- Joins hot and cold pipes, two mixed outlets, a mixing cartridge and two shut-off stops inside a shower wall. Heights count from the back, positions from the cartridge axis.
- Ports: 1/2 NPT male, also soldering to 1/2 inch copper tube; supplies on ±x, outlets on ±y, axes at 16 mm, ends 78 mm out.
- Cartridge: 35 mm diameter, standing at height 32. It takes supplies at x = ±7 and returns mixed water around itself. Two 4.3 mm pegs, 3.5 long, sit at radius 13.8, 30° either side of +y. An M38 x 1.5 nut holds it at 78.5 to 84.5.
- Stops at x = ±42: M18 x 1 bonnets seated at 38, with O-rings needing an 18.6 mm bore; 12 mm washers close downward at 19.
- Decorative sleeve: M43 x 1, foot at 47.
- Plaster guard: four M4 screws at (±27.5, ±28), posts standing at 22.
- 34 bar proof; 3.3 kN on the nut; 5 N m through the pegs.
- 50,000 a year.

Supplies and mixed water must cross within a shallow body, so the passages are cored. I gravity die cast it in brass CC754S, then turn, drill and tap it. A forging would need drilled and plugged ducts.

The outlet tube runs straight through at the bottom. The supply ducts, 10 x 8 mm, pass over it at height 24. The tube's roof is flattened there, leaving 3.5 mm between them. Above the ducts 4 mm remains under the cup's floor, where 6.5 mm holes feed the cartridge and a 10 mm hole takes the return.

Each supply chamber lies below its stop, so water rises through an 8 mm seat that the washer closes from above.

The cup is bored 35.2 mm and turned to 41.5 mm outside. At proof its plain wall sees 3.4 x 17.6 / 3.15 = 19 MPa. The port ends are thinner: 0.9 mm between thread root and solder socket, at 32 MPa.

The parting runs through the port axes, with 1 to 2 degrees of draft above it.

The part in CadQuery (millimetres):

```python
"""Body."""

import cadquery as cq
from math import cos, hypot, radians, sin, tan

CAST_DRAFT, CUP_DRAFT = 2, 1  # degrees
CAST_STOCK = 1.2
BLEND = 1.5
BREAK = 0.3
GROOVE = 2
BARREL_D, BARREL_FROM, BARREL_TO, PORT_TO, PORT_BORE = 32, 27, 60, 78, 14
NPT_D = 21.34
SWEAT_D, SWEAT_DEPTH, BARREL_EDGE = 16, 12.7, 0.6  # each port is also a solder socket for 1/2 copper tube (ASME B16.18)
SCREW_X, SCREW_Y, SCREW_D = 27.5, 28, 4
TUBE_D, COLLAR_T, WALL, PORT_BORE_TO = 24, 4, 4, 53.5  # outlet tube and cast walls
CUP_D, CUP_CAST_D, CUP_BORE, FLOOR_Z, CUP_TOP = 41.5, 46.5, 35.2, 32, 85  # for a 35 mm cartridge
CUP_THREAD = 38
CUP_MINOR = 36.4
CUP_THREAD_Z = 76
DUCT_W, DUCT_H, DUCT_Z, DUCT_FROM = 10, 8, 24, 2.2
FEED_X, FEED_D, FEED_CORED, MIXED_Y, MIXED_D = 7, 6.5, 4.5, -12, 10  # holes in the cup's floor
PEG_R, PEG_ANGLE, PEG_HOLE = 13.8, 60, 4.5  # both on one side, they take the cartridge one way round only
STOP_X, BOSS_D, BOSS_TOP, SEAT_Z, SEAT_D, RECESS_D, RECESS_H = 42, 26, 38, 19, 8, 18.6, 2.3  # service stops
EAR_D = 11
EAR_W = 7
EAR_TOP = 22
AXIS_Z = BARREL_D / 2
SCREWS = [(i * SCREW_X, j * SCREW_Y) for i in (1, -1) for j in (1, -1)]
STOP_PLACES, FEED_PLACES = [(STOP_X, 0), (-STOP_X, 0)], [(FEED_X, 0), (-FEED_X, 0)]
PEG_PLACES = [(i * PEG_R * cos(radians(PEG_ANGLE)), PEG_R * sin(radians(PEG_ANGLE))) for i in (1, -1)]
SLEEVE_Z = 47
SLEEVE_THREAD = 43
SLEEVE_THREAD_TOP = 56
BONNET_THREAD = 18
BONNET_Z = 27
STOP_PITCH = 1
LEAD_IN = 0.5
PORT_PLANES = [cq.Plane((0, 0, AXIS_Z), (cos(radians(a)), sin(radians(a)), 0), (0, 0, 1)) for a in (0, 90, 180, 270)]
PORT_OUTSIDE = [(NPT_D / 2 - 1.2, PORT_TO), (NPT_D / 2, PORT_TO - 1.2), (NPT_D / 2, BARREL_TO), (BARREL_D / 2 - BARREL_EDGE, BARREL_TO), (BARREL_D / 2 + 1, BARREL_TO - BARREL_EDGE - 1)]
CUP_OUTSIDE = [(CUP_D / 2 - BREAK, CUP_TOP), (CUP_D / 2, CUP_TOP - BREAK), (CUP_D / 2, SLEEVE_THREAD_TOP), (SLEEVE_THREAD / 2, SLEEVE_THREAD_TOP - 0.75)]
CUP_INSIDE = [(CUP_MINOR / 2, CUP_THREAD_Z - 3), (CUP_BORE / 2, CUP_THREAD_Z - 5), (CUP_BORE / 2, FLOOR_Z)]


def lean(height, angle):
    return height * tan(radians(angle))


def above(height):
    """A block that covers everything above a height."""
    return cq.Workplane(origin=(0, 0, height)).box(200, 200, 100, centered=(True, True, False))


def revolved(points, plane=cq.Plane.XZ(), rounds=()):
    """Revolves a section of (radius, height) points; rounds lists (index of a point, fillet radius)."""
    section = cq.Sketch().polygon([*points, points[0]])
    for index, radius in rounds:
        corner = cq.selectors.NearestToPointSelector((*points[index], 0))
        section = section.reset().vertices(corner).fillet(radius)
    return cq.Workplane(plane).placeSketch(section.reset()).revolve(360, (0, 0, 0), (0, 1, 0))


def ear_outline(inset):
    """A bar between two round ears, drawn in by the inset."""
    return (
        cq.Sketch()
        .push([(0, SCREW_Y + 0.5)])
        .rect(2 * SCREW_X, EAR_W - 2 * inset)
        .reset()
        .push(SCREWS[::2])
        .circle(EAR_D / 2 - inset)
        .reset()
        .clean()
        .vertices(cq.selectors.BoxSelector((1 - SCREW_X, 0, -1), (SCREW_X - 1, 2 * SCREW_Y, 1)))
        .fillet(3 + inset)
        .reset()
    )


def make_casting_outside():
    """The body's cast skin, with stock on the ports, the cup, the stop bosses and the ears."""
    r, tube, end, face = BARREL_D / 2, TUBE_D / 2, PORT_TO + CAST_STOCK, BARREL_TO + CAST_STOCK
    nipple = [(r, face - 0.3), (tube, face), (tube, end - 0.2), (0, end + 0.5)]
    half = [(tube, BARREL_TO - COLLAR_T - 1), (r, BARREL_TO - COLLAR_T), *nipple]
    outlets = revolved([*half, *[(radius, -y) for radius, y in half[::-1]]], PORT_PLANES[0], rounds=[(0, 2), (3, BLEND), (-1, 2), (-4, BLEND)])
    barrel = revolved([(0, BARREL_FROM - 1), (r, BARREL_FROM), *nipple], PORT_PLANES[3], rounds=[(1, 2), (3, BLEND)])
    upper = above(AXIS_Z)

    top = BOSS_TOP + CAST_STOCK
    boss = revolved([(0, AXIS_Z), (BOSS_D / 2, AXIS_Z), (BOSS_D / 2 - lean(top - AXIS_Z, CAST_DRAFT), top), (0, top)], cq.Plane.XZ(origin=(STOP_X, 0, 0)))
    reach = BOSS_D / 2 - 1
    inlet = (
        barrel.intersect(upper)
        .union(boss)
        .edges(cq.selectors.BoxSelector((STOP_X - reach, -reach, AXIS_Z + 1), (STOP_X + reach, reach, BARREL_D)))
        .fillet(BLEND)
    )
    roof_h = DUCT_Z + DUCT_H / 2 + WALL - 1 - AXIS_Z
    roof = (  # roof of the duct
        cq.Workplane("YZ", origin=(tube + 2, 0, AXIS_Z + roof_h / 2))
        .placeSketch(cq.Sketch().trapezoid(DUCT_W + 2 * WALL + 1, roof_h, 90 - CAST_DRAFT).vertices(">Y").fillet(7).reset())
        .extrude(BARREL_FROM + 1 - tube)
    )
    inlet = inlet.union(roof)

    top = CUP_TOP + CAST_STOCK
    cup = revolved([(0, AXIS_Z), (CUP_CAST_D / 2, AXIS_Z), (CUP_CAST_D / 2 - lean(top - AXIS_Z, CUP_DRAFT), top), (0, top)])

    def meets_cup(edge):
        x, y, z = edge.Center().toTuple()
        return hypot(x, y) < CUP_CAST_D / 2 and AXIS_Z + 1 < z < BOSS_TOP

    casting = (
        outlets.intersect(upper)
        .union(inlet)
        .union(inlet.mirror("YZ"))
        .union(cup)
        .edges()
        .filter(meets_cup)
        .fillet(BLEND)
    )
    lower_barrel = barrel.cut(upper)
    casting = casting.union(outlets.cut(upper)).union(lower_barrel).union(lower_barrel.mirror("YZ"))

    height = EAR_TOP + CAST_STOCK - AXIS_Z
    ears = (  # two bars for the guard's screws
        cq.Workplane(origin=(0, 0, AXIS_Z))
        .placeSketch(ear_outline(0), ear_outline(lean(height, CAST_DRAFT)).moved(cq.Location((0, 0, height))))
        .loft(ruled=True)
    )
    return casting.union(ears).union(ears.mirror("XZ"))


def make_waterways():
    """The cored passages: inlet chambers, ducts, and the outlet tube that passes under them."""
    reach = BARREL_TO - WALL
    pockets = (
        cq.Workplane(origin=(0, 0, DUCT_Z))
        .cylinder(DUCT_H, CUP_CAST_D / 2 - WALL - 0.5)
        .cut(cq.Workplane(origin=(0, 0, DUCT_Z)).box(CUP_CAST_D, DUCT_W + 2 * WALL - 1, BARREL_D))
        .edges()
        .fillet(2)
    )
    saddle = (
        cq.Workplane(origin=(0, 0, AXIS_Z + 0.5 + BARREL_D / 2))
        .box(2 * TUBE_D, DUCT_W + 2 * WALL - 0.5, BARREL_D)
        .edges("|X")
        .fillet(4)
    )
    tube = (
        cq.Workplane("XZ", origin=(0, 0, AXIS_Z))
        .cylinder(2 * reach, TUBE_D / 2 - WALL)
        .edges("%CIRCLE")
        .fillet(2)
        .cut(saddle)
    )
    outlet = pockets.union(tube)

    r = BARREL_D / 2 - WALL
    chamber = (
        revolved([(0, BARREL_FROM + WALL - 1), (r, BARREL_FROM + WALL), (r, reach), (0, reach + 1)], PORT_PLANES[3], rounds=[(1, 3), (2, 3)])
        .cut(above(SEAT_Z - WALL))
        .faces(">Z")
        .edges()
        .fillet(2)
    )
    duct = (
        cq.Workplane(origin=(DUCT_FROM, 0, DUCT_Z))
        .box(STOP_X - DUCT_FROM, DUCT_W, DUCT_H, centered=(False, True, True))
        .edges("|X")
        .fillet(3)
        .faces("<X")
        .edges()
        .fillet(2)
    )
    feed = cq.Workplane(origin=(FEED_X, 0, DUCT_Z)).circle(FEED_CORED / 2).extrude(FLOOR_Z + 3 - DUCT_Z)
    supply = chamber.union(duct).union(feed)
    return [outlet, supply, supply.mirror("YZ")]


body = make_casting_outside()
for waterway in make_waterways():
    body = body.cut(waterway)

bore, socket, stop, far = PORT_BORE / 2, SWEAT_D / 2, PORT_TO - SWEAT_DEPTH, PORT_TO + 5
for plane in PORT_PLANES:  # 1/2 NPT male
    body = body.cut(revolved(
        [(0, PORT_BORE_TO), (bore, PORT_BORE_TO), (bore, stop), (socket, stop), (socket, PORT_TO), *PORT_OUTSIDE, (BARREL_D / 2 + 1, far), (0, far)],
        plane))

r, relief, thread = CUP_D / 2, SLEEVE_Z + GROOVE, CUP_THREAD / 2
body = body.cut(revolved(
    [(0, FLOOR_Z), *CUP_INSIDE[::-1], (CUP_MINOR / 2, CUP_THREAD_Z), (thread, CUP_THREAD_Z), (thread, CUP_TOP), *CUP_OUTSIDE,
     (SLEEVE_THREAD / 2, relief), (r, relief), (r, SLEEVE_Z), (r + 4, SLEEVE_Z), (r + 4, CUP_TOP + 5), (0, CUP_TOP + 5)]))

body = (
    body.copyWorkplane(cq.Workplane(origin=(0, 0, FLOOR_Z)))
    .pushPoints(FEED_PLACES)
    .hole(FEED_D, FLOOR_Z - DUCT_Z)
    .pushPoints(PEG_PLACES)
    .hole(PEG_HOLE, FLOOR_Z - DUCT_Z - 2)
    .pushPoints([(0, MIXED_Y)])
    .hole(MIXED_D, FLOOR_Z - DUCT_Z)
)
body = (
    body.copyWorkplane(cq.Workplane(origin=(0, 0, BOSS_TOP)))
    .pushPoints(STOP_PLACES)
    .circle(BOSS_D / 2 + 1)
    .cutBlind(3)
    .pushPoints(STOP_PLACES)
    .cskHole(RECESS_D, RECESS_D + 2 * LEAD_IN, 90, RECESS_H)
    .pushPoints(STOP_PLACES)
    .hole(BONNET_THREAD, BOSS_TOP - BONNET_Z + 2)
    .pushPoints(STOP_PLACES)
    .hole(BONNET_THREAD - STOP_PITCH, BOSS_TOP - SEAT_Z)
    .pushPoints(STOP_PLACES)
    .hole(SEAT_D, BOSS_TOP - SEAT_Z + WALL + 2)
)
body = (
    body.copyWorkplane(cq.Workplane(origin=(0, 0, EAR_TOP)))
    .pushPoints(SCREWS)
    .circle(EAR_D / 2 + 0.5)
    .cutBlind(3)
    .pushPoints(SCREWS)
    .hole(SCREW_D, EAR_TOP - AXIS_Z + 1)
)

result = body
```
